Smooth balloon tyres slip in sand. These parts are fixed across the tread to give a rover's wheels some bite.
- Tyre: soft polyurethane at 0.2 bar, 290 mm in diameter at the middle of the tread. Across the tread its crown curves with a radius of 289 mm, over a width of about 104 mm.
- Six to a wheel, evenly spaced, on six wheels: 36 a year.
- Drive: up to 20 Nm on a wheel, which may all pass through one of them, or about 133 N along the tread.
- The tyre must not be pierced, and it flexes as it rolls.
- The wheel must still roll tolerably on hard ground.
- Sand, sharp stones, sun.

A part that may not pierce the tyre has to be glued, and to flex with it, so it is rubber. With 36 a year a mould doesn't pay. I have bars cut by water jet from 20 mm sheet, with the profile in the plane across the tread. That way the hollow underside, which must follow the crown, comes with the outline. A laser would char rubber this thick, and leave soot on the very face that is glued.

Each bar is 80 mm wide, inside the crown's even curve, and 20 mm long around the wheel. That gives 1,600 mm² of glue, and 133 N on it is 0.08 MPa of shear.

It stands 5 mm proud at the middle, which makes the wheel 300 mm over the cleats. More would dig deeper, but on hard ground the wheel drops between cleats six times a turn, and 5 mm is a step that the soft tyre can take up. The top is flat, so the ends are 8 mm thick, and they slope in by 2 mm.

CAD program (CadQuery, mm):

```python
"""Cleat. A rubber bar across the tread, cut to the tyre's crown; X is the radius."""

import math
import cadquery as cq

WHEEL_R = 150
TYRE_R = 145
TYRE_SHOULDER = (96, 44, 45)  # radius and half width of its centre, and its own radius
CLEAT_T = 20
CLEAT_W = 80

r, z, shoulder = TYRE_SHOULDER
rise, half, bed = TYRE_R - r - shoulder, CLEAT_W / 2, TYRE_R - 0.2
crown = shoulder + (z * z + rise * rise) / (2 * rise)
sag = crown - math.sqrt(crown**2 - half**2)

result = (
    cq.Workplane("XY")
    .moveTo(bed - sag, -half)
    .threePointArc((bed, 0), (bed - sag, half))
    .lineTo(WHEEL_R, half - 2)
    .lineTo(WHEEL_R, 2 - half)
    .close()
    .extrude(CLEAT_T)
)
```
